Two openings in a robot arm's castings give the fitter access to cable clips. Both are round, 78 mm across, and get the same cover.

Each opening lies in a flat machined seat 109 mm in diameter. Four M5 threads stand on a 94 mm circle about its centre, a quarter turn apart. A rubber gasket, 1.25 mm thick when squeezed, lies between seat and cover.

These arms are hired out, so the covers get kicked and hit by pallets: allow for 500 N in the middle. They must keep out dust and splashed coolant, and come off and go back many times. 2,400 a year.

A flat disc does the job: 108 mm across, just inside the seat, with four 5.5 mm holes on the 94 mm circle. The rim is 15 mm wide. It leaves 5.2 mm of gasket between each hole and the opening, and 4.2 mm outside it.

Mild steel DC01, 3 mm thick, takes the knocks. Held on the screw circle, the disc gives way by only 0.11 mm in the middle under 500 N. It also stays flat between the screws, which are 66 mm apart, so the gasket is pressed all round.

The disc is laser-cut with its holes in one go, which needs no tool and suits 2,400 a year. Tumbling takes off the burr that would cut fingers and gasket, and powder coating guards the steel against coolant.

The part in CadQuery (millimetres):

```python
"""Hatch."""

import cadquery as cq

CLEARANCE = {3: 3.4, 4: 4.5, 5: 5.5, 6: 6.6, 8: 9, 10: 11, 12: 13.5, 16: 18.5}
COVER = 3
HATCH_R = 54

result = (
    cq.Workplane("XY")
    .circle(HATCH_R)
    .extrude(COVER)
    .faces(">Z")
    .workplane(origin=(0, 0, COVER))
    .polarArray(HATCH_R - 7, 45, 360, 4)
    .hole(CLEARANCE[5])
)
```
